Drive wheel for a maze robot that measures distance by counting motor steps, so it must run true. Distances are from the motor's mounting face, outward.
- Shaft: 5 mm, ending at 11, with a flat 0.5 deep from 5.2 to 9.2.
- The bearing's inner ring, 7.5 across, ends at 1.0, inside a 9 mm hole in the motor's face. Only this ring turns with the shaft.
- Motor pilot and screw heads reach 2.0.
- Tyre: inner side at 3.0, width 7.5, bore 44.04, with a recess 45.04 across and 0.8 deep on the motor side. It is bonded on last and needs a sideways stop.
- Nothing beyond 11.5.
- The wheel's sideways position must come right without a gauge, and it is locked with a hand key.
- Torque 0.09 N m; keep it light.
- 1,000 a year.

Running true decides the process: boss, back, tyre seat and bore are turned from 6061 bar in one chucking, so they share an axis.

A boss 7.4 across stands 2 mm behind the web and stops on the bearing's inner ring. It touches nothing that stands still, and it puts the tyre at 3.0 with no measuring. The web then clears the screw heads by 1 mm.

The 9 mm hub is 8 long and ends level with the shaft. An M3 set screw sits 4.2 from the web's back, in the middle of the shaft's flat, where 0.09 N m gives 90/2 = 45 N. The key reaches it through a 3.2 hole in the rim, which also lets the drill and tap through. The tyre later covers this hole.

The rim is 44 across with a 1 mm wall, and a lip 45 x 0.8 on its inner edge stops the tyre. The web is 1.2 thick, with four 11 mm windows that save about 1.2 g.

The part in CadQuery (millimetres):

```python
"""Wheel. The axle is z, pointing outward; z = 0 is the web's back, 3.0 from the motor's mounting face. The set screw lies along +x.
WHEEL_X and MOTOR_X are counted from the robot's middle, FRONT_BEARING_Z from the mounting face."""

import cadquery as cq

RIM_D = 44
RIM_W = 7.5
RIM_WALL = 1
WEB_T = 1.2
DISH_R = 1.5
HUB_D = 9
HUB_L = 8
HUB_CHAMFER = 1.2
EDGE_BREAK = 0.3
BORE_D = 5  # H7, for a NEMA 17 shaft
WINDOW_D = 11
WINDOW_PCD = 26
EYE_D = 2
EYE_PCD = 23.5
WINDOWS = 4
SET_SCREW_Z = 4.2
KEY_HOLE_D = 3.2  # in the rim, in line with the set screw
BOSS_D, BOSS_R = 7.4, 0.4  # behind the web: it stops on the inner ring of the motor's bearing, which sets the track
LIP_D, LIP_W = 45, 0.8  # on the rim's inner edge: the tyre's stop, sunk in its side
WHEEL_X = 28.5  # inner face
MOTOR_X = 25.5  # mounting face
BEARING_W = 5
FRONT_BEARING_Z = -4
BOSS_L = WHEEL_X - MOTOR_X - FRONT_BEARING_Z - BEARING_W
M3 = 3

rim, hub = RIM_D / 2 - RIM_WALL, HUB_D / 2
section = (
    cq.Workplane("XZ")
    .moveTo(BORE_D / 2 + EDGE_BREAK, -BOSS_L)
    .lineTo(BOSS_D / 2, -BOSS_L)
    .lineTo(BOSS_D / 2, -BOSS_R)
    .tangentArcPoint((BOSS_D / 2 + BOSS_R, 0), relative=False)
    .lineTo(LIP_D / 2 - EDGE_BREAK, 0)
    .lineTo(LIP_D / 2, EDGE_BREAK)
    .lineTo(LIP_D / 2, LIP_W)
    .lineTo(RIM_D / 2, LIP_W)
    .lineTo(RIM_D / 2, RIM_W - EDGE_BREAK)
    .lineTo(RIM_D / 2 - EDGE_BREAK, RIM_W)
    .lineTo(rim, RIM_W)
    .lineTo(rim, WEB_T + DISH_R)
    .tangentArcPoint((rim - DISH_R, WEB_T), relative=False)
    .lineTo(hub + DISH_R, WEB_T)
    .tangentArcPoint((hub, WEB_T + DISH_R), relative=False)
    .lineTo(hub, HUB_L - HUB_CHAMFER)
    .lineTo(hub - HUB_CHAMFER, HUB_L)
    .lineTo(BORE_D / 2, HUB_L)
    .lineTo(BORE_D / 2, EDGE_BREAK - BOSS_L)
    .close()
)
wheel = section.revolve(360, (0, 0), (0, 1))

windows = cq.Workplane("XY").polarArray(WINDOW_PCD / 2, 0, 360, WINDOWS).circle(WINDOW_D / 2).extrude(HUB_L, both=True)
eyes = cq.Workplane("XY").polarArray(EYE_PCD / 2, 180 / WINDOWS, 360, WINDOWS).circle(EYE_D / 2).extrude(HUB_L, both=True)

across = cq.Workplane("YZ", origin=(0, 0, SET_SCREW_Z))
set_screw = across.circle(M3 / 2).extrude(HUB_D)
key_hole = across.workplane(offset=HUB_D).circle(KEY_HOLE_D / 2).extrude(RIM_D / 2)

result = wheel.cut(windows).cut(eyes).cut(set_screw).cut(key_hole)
```
